Inside a walking toy's left leg, one lever turns the crank's motion into the leg's rocking and also swings the arm. With the hip axis at the toy's mid-plane as datum (x outward, y back, z up), it rocks on a 5 mm steel pin between a shell boss at x = 15.5 and a clip at x = 25.1; an acetal eccentric 12.4 mm across, lying from x = 17.4 to 20.6, circles with 3.2 mm throw about (y 7, z 21.5); an acetal fork with a 4.2 mm slot, from x = 21.3 to 23.7, waits at (7, 34); and the leg's shell offers a 7.4 mm tube at (7, -28.5) to be moved by. The eccentric pushes with up to 20 N at mid-stroke, 1.25 times a second, and 100,000 are needed a year.

The bar slides against steel and acetal and takes shocks when a leg is held, so it is moulded in nylon, which is tough and unlike the acetal.

The plate is 2.6 mm thick and lies within the eccentric's 3.2 mm width. Its slot is 12.65 mm wide and points at the hip. The eccentric can slide 3.5 mm each way along it, more than the throw, so only the sideways motion rocks the bar, by asin(3.2/22.6) = 8.1 degrees. About 3.4 mm of nylon stands on each side of the slot.

A hub 9.4 mm long fills the room on the hip pin and keeps the thin plate upright. A 4 mm pin is moulded on for the fork, with a shoulder 0.2 mm short of it. At the lower end a ring fits over the shell's tube. There 20 N x 22.6/29.3 = 15 N passes into the leg, without a screw of its own.

The part in CadQuery (millimetres):

```python
"""Left leg bar, drawn where it sits in the toy: x outward from the mid-plane, y back from the toy's centre, z up from the floor.

The brief's datum, the hip axis at the mid-plane, lies at (0, -7, 104) here.
"""

import math
import cadquery as cq

WELL_OUTSIDE = 7.4
CHEST_Z = 141
HIP_Z = 104
HIP_Y = -7
HIP = (HIP_Y, HIP_Z)
HIP_D = 5
PLAY = 0.12
HIP_CLIP_X = 25.1
GEAR_M = 0.5
MIDDLE_T = 22
CLUTCH_T = 44
THROW = 3.2
ECCENTRIC_D = 12.4
MIDDLE_WAY = 110
CRANK_Z = CHEST_Z - GEAR_M * (MIDDLE_T + CLUTCH_T) / 2 * math.sin(math.radians(MIDDLE_WAY))
CRANK = 0, CRANK_Z
BAR_X, BAR_T, ARM_PIN, ARM_PIN_D = 17.8, 2.6, (0, 138), 4  # the leg bar's inner face and thickness; its arm pin's place and diameter
ROCKER_X = 21.3
CRANK_WAY = math.degrees(math.atan2(CRANK_Z - HIP_Z, -HIP_Y))  # from hip to crank: the line of the leg bar's slot
KNEE_Z = 75.5
HUB_X = 15.6, HIP_CLIP_X - 0.1  # the ends of the leg bar's hub


def turned(centre, profile):
    """A profile of corners (radius, height) revolved about the x-wise axis through centre (y, z)."""
    return (
        cq.Workplane("XY", origin=(0, *centre))
        .polyline([(height, radius) for radius, height in profile])
        .close()
        .revolve(360, (0, 0, 0), (1, 0, 0))
    )


def rod(centre, diameter, start, end, draft=0.5):
    """A pin, boss or hole of that diameter at start, narrowing toward end by the draft (widening if that is negative)."""
    tip = diameter / 2 - abs(end - start) * math.tan(math.radians(draft))
    return turned(centre, [(0, start), (diameter / 2, start), (tip, end), (0, end)])


def bearing(centre, diameter, start, end):
    """A bore, narrowest in its middle, where two core pins meet."""
    mouth = diameter / 2 + abs(end - start) / 2 * math.tan(math.radians(0.5))
    return turned(centre, [(0, start), (mouth, start), (diameter / 2, (start + end) / 2), (mouth, end), (0, end)])


def lead_in(centre, diameter, mouth, way, size=0.4):
    """The chamfer at the mouth of a hole that runs that way from it."""
    outer, inner = mouth - way * 0.05, mouth + way * (size + 0.1)
    return turned(centre, [(0, outer), (diameter / 2 + size + 0.05, outer), (diameter / 2 - 0.1, inner), (0, inner)])


def make_left_leg_bar():
    r, shoulder, hub = ARM_PIN_D / 2, ROCKER_X - 0.2, HIP_D + 3.4
    plane = cq.Workplane("YZ", origin=(BAR_X, 0, 0))
    slot_d = ECCENTRIC_D + 0.25

    bar = (
        plane.polyline([
            (4, KNEE_Z), (2.5, HIP_Z), (7, CRANK_Z), (3.4, ARM_PIN[1]),
            (-3.4, ARM_PIN[1]), (-7, CRANK_Z), (HIP_Y - 4.6, HIP_Z), (-4, KNEE_Z),
        ])
        .close()
        .extrude(BAR_T)
        .union(plane.moveTo(*CRANK).slot2D(2 * THROW + ECCENTRIC_D + 7, ECCENTRIC_D + 7, CRANK_WAY).extrude(BAR_T))
        .union(plane.moveTo(*ARM_PIN).circle(3.4).extrude(BAR_T))
        .union(plane.moveTo(0, KNEE_Z).circle(6.5).extrude(BAR_T))
        .cut(plane.moveTo(0, KNEE_Z).circle(WELL_OUTSIDE / 2 + 0.15).extrude(BAR_T))  # sits on the knee screw's tube
        .cut(plane.moveTo(*CRANK).slot2D(2 * THROW + 0.6 + slot_d, slot_d, CRANK_WAY).extrude(BAR_T))
    )

    arm_pin = turned(ARM_PIN, [
        (0, BAR_X + BAR_T), (r + 0.4, BAR_X + BAR_T), (r + 0.4, shoulder), (r, shoulder),
        (r, shoulder + 2.5), (r - 0.4, shoulder + 2.9), (0, shoulder + 2.9),
    ])  # works the rocker

    return (
        bar.union(rod(HIP, hub, BAR_X, HUB_X[0]))
        .union(rod(HIP, hub, BAR_X + BAR_T, HUB_X[1]))
        .union(arm_pin)
        .cut(bearing(HIP, HIP_D + PLAY, *HUB_X))
        .cut(lead_in(HIP, HIP_D + PLAY, HUB_X[0], 1))
    )


result = make_left_leg_bar()
```
